- Closes the open end of a robot's shoulder, over the motor.
- Datum: the motor's axis in the plane of the rim, seen from outside; y to the right, z up.
- Rim outline: a circle of R104.3. At y 104.3 it runs straight down into a corner of R48.3 centred at (56, −106), then rises at 42° to the left until it meets the circle in a hollow of R16.
- Threads in the rim: M6 at (41, 87.5), (−96.5, 0), (−51, −82) and (96.5, −45).
- A seal 1.2 mm thick lies between.
- The motor's end, Ø84, stands 9 mm proud of the rim; its cable socket, round (33, −68), 6 mm.
- Loads: knocks and handling only.
- Overspray and wet cleaning, IP54.
- Needed: 300 a year.

The outline is a round with a lobe, and the cap has to shrug off knocks. I sand cast it in A356 with a 5 mm wall, which thins to 4.4 mm under the lobe, and 1° of draft, and machine only the rim, the screw pockets and the holes. It is 88.8 mm deep, with a sloping shoulder round the top. The screw bosses meet the wall and the roof in fillets of R3, because the casting may tear at a sharp hollow corner as it cools. Inside, both edges of the sloping shoulder have R10, so that these fillets run up from the wall without a break.

Screws through the top would have to be longer than the cap is deep, and a flange outside would overhang the rim. So each M6 sits in a pocket 16 mm wide, open to the side, on a ledge 8 mm thick. A 20 mm screw is then long enough, and the Ø10 head has 3 mm of room all round. A 4 mm wall inside keeps each pocket closed to the motor's room.

The weak spot is the lobe. Its lowest point lies about 117 mm from the nearest screw, so the seal there depends on the stiffness of the rim. That is the place to watch in the spray test.

The model, in FreeCAD:

```python
"""Shoulder cap. z = 0 is its own rim, 1.2 mm outside the brief's datum, and z points outward; x and y are the brief's y and z."""

import math
import FreeCAD as App
import Part
from FreeCAD import Vector

DRAFT = 1
SLOPE = math.tan(math.radians(DRAFT))
GASKET = 1.2
CAST_R, KNEE_R = 3, 10  # hollow corners of the casting: round the screw bosses, and at both edges of the sloping shoulder
CLEARANCE = {3: 3.4, 4: 4.5, 5: 5.5, 6: 6.6, 8: 9, 10: 11}
SHOULDER_R = 106
SHOULDER_END = 96
LOBE_ROOT, LOBE_TIP, LOBE_R = (-36, -90), -218, 50
SHOULDER_CAP_END, SHOULDER_CHAMFER, SHOULDER_CHAMFER_ANGLE, CAP_WALL = 186, 35, 38, 5
SHOULDER_SCREW_R, SHOULDER_POCKET, SHOULDER_LEDGE = 96.5, 16, 8
UP = Vector(0, 0, 1)


def polar(r, angle, centre=Vector(0, 0, 0)):
    return centre + Vector(r * math.cos(math.radians(angle)), r * math.sin(math.radians(angle)), 0)


def arc(centre, r, start, end):
    return Part.Arc(polar(r, start, centre), polar(r, (start + end) / 2, centre), polar(r, end, centre)).toShape()


def slot(w, length):
    """A slot between two centres, from the origin along x."""
    r = w / 2
    a, b = Vector(0, 0, 0), Vector(length, 0, 0)
    return Part.Face(Part.Wire([
        arc(a, r, 90, 270),
        Part.makeLine(Vector(0, -r, 0), Vector(length, -r, 0)),
        arc(b, r, -90, 90),
        Part.makeLine(Vector(length, r, 0), Vector(0, r, 0)),
    ]))


SHOULDER_RIM_R = SHOULDER_R - SHOULDER_END * SLOPE
SHOULDER_POCKETS = [(polar(SHOULDER_SCREW_R, a), a) for a in (65, 180, 238)] + [(Vector(SHOULDER_SCREW_R, -45, 0), 0)]
DEPTH = SHOULDER_CAP_END - SHOULDER_END - GASKET


def shoulder_outline(r, inset, z):
    """The shoulder drum at radius r, with its lobe, drawn in by the inset at height z."""
    grow = r - SHOULDER_R
    lobe_r, root_r = LOBE_R + grow, 14 - grow

    # The lobe's sloping side, and the way out of it
    root = Vector(LOBE_ROOT[0] - 1.3 * grow, LOBE_ROOT[1], 0)
    along = (Vector(r, LOBE_TIP - 2.2 * grow, 0) - root).normalize()
    out = Vector(along.y, -along.x, 0)
    side = root.dot(out)

    # Centres of the hollow corner between drum and lobe, and of the lobe's tip
    off = side + root_r
    hollow = out * off + along * math.sqrt((r + root_r) ** 2 - off ** 2)
    tip = Vector(r - lobe_r, (side - lobe_r - (r - lobe_r) * out.x) / out.y, 0)
    hollow_angle = math.degrees(math.atan2(hollow.y, hollow.x)) % 360
    out_angle = math.degrees(math.atan2(out.y, out.x)) % 360

    lift = Vector(0, 0, z)
    hollow, tip = hollow + lift, tip + lift
    return Part.Wire([
        arc(lift, r - inset, 0, hollow_angle),
        arc(hollow, root_r + inset, hollow_angle - 180, out_angle - 180),
        Part.makeLine(polar(root_r + inset, out_angle - 180, hollow), polar(lobe_r - inset, out_angle, tip)),
        arc(tip, lobe_r - inset, out_angle, 360),
        Part.makeLine(polar(lobe_r - inset, 360, tip), polar(r - inset, 0, lift)),
    ])


def body(wall=0):
    knee, start = DEPTH - SHOULDER_CHAMFER - wall / 3, -1 if wall else 0
    r, end = SHOULDER_RIM_R - wall, DEPTH - wall
    knee_inset = (knee - start) * SLOPE
    end_inset = knee_inset + (end - knee) * math.tan(math.radians(SHOULDER_CHAMFER_ANGLE))
    sections = [shoulder_outline(r, 0, start), shoulder_outline(r, knee_inset, knee), shoulder_outline(r, end_inset, end)]
    return Part.makeLoft(sections, True, True)


def casting():
    boss = SHOULDER_POCKET / 2 + CAP_WALL - 1
    room = body(CAP_WALL)
    room = room.makeFillet(KNEE_R, [e for e in room.Edges if e.CenterOfMass.z > 0 and abs(e.Vertexes[0].Z - e.Vertexes[-1].Z) < 0.01])

    # Each boss is turned until its seam lies outside the room, clear of the fillets.
    bosses = []
    for spot, way in SHOULDER_POCKETS:
        cone = Part.makeCone(boss, boss + 2 * DEPTH * SLOPE, DEPTH + 2, Vector(0, 0, -2))
        cone.rotate(Vector(0, 0, 0), UP, way)
        cone.translate(spot)
        bosses.append(cone)
    room = room.cut(bosses)

    def by_boss(edge):
        c = edge.CenterOfMass
        return c.z > 0 and min(math.hypot(c.x - spot.x, c.y - spot.y) for spot, _ in SHOULDER_POCKETS) < boss + 4

    room = room.makeFillet(CAST_R, [e for e in room.Edges if by_boss(e)])
    return body().cut(room)


def finished():
    tools = []
    for spot, way in SHOULDER_POCKETS:
        pocket = slot(SHOULDER_POCKET, 20).extrude(Vector(0, 0, DEPTH - SHOULDER_LEDGE))
        pocket.rotate(Vector(0, 0, 0), UP, way)
        pocket.translate(spot + Vector(0, 0, SHOULDER_LEDGE))
        tools.append(pocket)
    cap = casting().cut(tools)
    holes = [Part.makeCylinder(CLEARANCE[6] / 2, SHOULDER_LEDGE + 2, spot - Vector(0, 0, 1)) for spot, _ in SHOULDER_POCKETS]
    return cap.cut(holes)


result = finished()
Part.show(result)
```
